Under a drone's body run two round rails for lamps and small tools. Each rail hangs from two of these parts.

- Datum: the underside of the body's plate, midway between its two fixing holes.
- Plate: 3 mm aluminium, with 3.4 mm holes 9 mm to either side of the datum, in line with the rail.
- Rail: aluminium tube, 8 mm outside, its axis 41 mm below the datum. It is pushed in endwise through both parts and must then stay put.
- Load on one part, with 1 kg at the rail's end, 50 mm beyond it, and the two parts 140 mm apart: 53 N downward at 4 g, or 13 N sideways with the aircraft on its side.
- Clips need as much free rail as possible.
- Weather: rain, splash and sun.
- A year's aircraft take 100.

The loads are small and the shape is a ring on a stalk, so PA12 is strong enough, and printing makes it without a mould.

The ring is 14 mm across with an 8.4 mm bore, which leaves 0.2 mm round the rail for adhesive. It takes up only 10 mm of the rail's length. The stalk is 8 mm thick and 10 mm wide. Sideways, 13 N at 31 mm under the foot bends it at 403 / (10 × 8² / 6) = 4 MPa.

The foot is 27 × 9 mm and 10 mm deep, with a 2.3 mm pilot hole at each end for tapping screws from above the plate. Its depth gives the screws a long hold. That matters most sideways, when the narrow foot levers on them: 13 × 41 / 4.5 / 2 = 59 N each, against 27 N from the downward load.

The model, in CadQuery:

```python
"""Rail hanger."""

import cadquery as cq

TAPPING_PILOT = 2.3
RAIL_DROP = 41
HANGER_SCREW = 9
RAIL_D = 8

web = (
    cq.Workplane("YZ")
    .center(0, -RAIL_DROP / 2)
    .rect(8, RAIL_DROP)
    .extrude(5, both=True)
)
ring = (
    cq.Workplane("YZ")
    .center(0, -RAIL_DROP)
    .circle(RAIL_D / 2 + 3)
    .extrude(5, both=True)
)
bore = (
    cq.Workplane("YZ")
    .center(0, -RAIL_DROP)
    .circle(RAIL_D / 2 + 0.2)
    .extrude(5, both=True)
)
flange = (
    cq.Workplane("XY")
    .slot2D(2 * HANGER_SCREW + 9, 9)
    .extrude(-10)
)
screws = (
    cq.Workplane("XY")
    .pushPoints([(-HANGER_SCREW, 0), (HANGER_SCREW, 0)])
    .circle(TAPPING_PILOT / 2)
    .extrude(-10)
)

hanger = web.union(ring).cut(bore).union(flange).cut(screws)

result = hanger
```
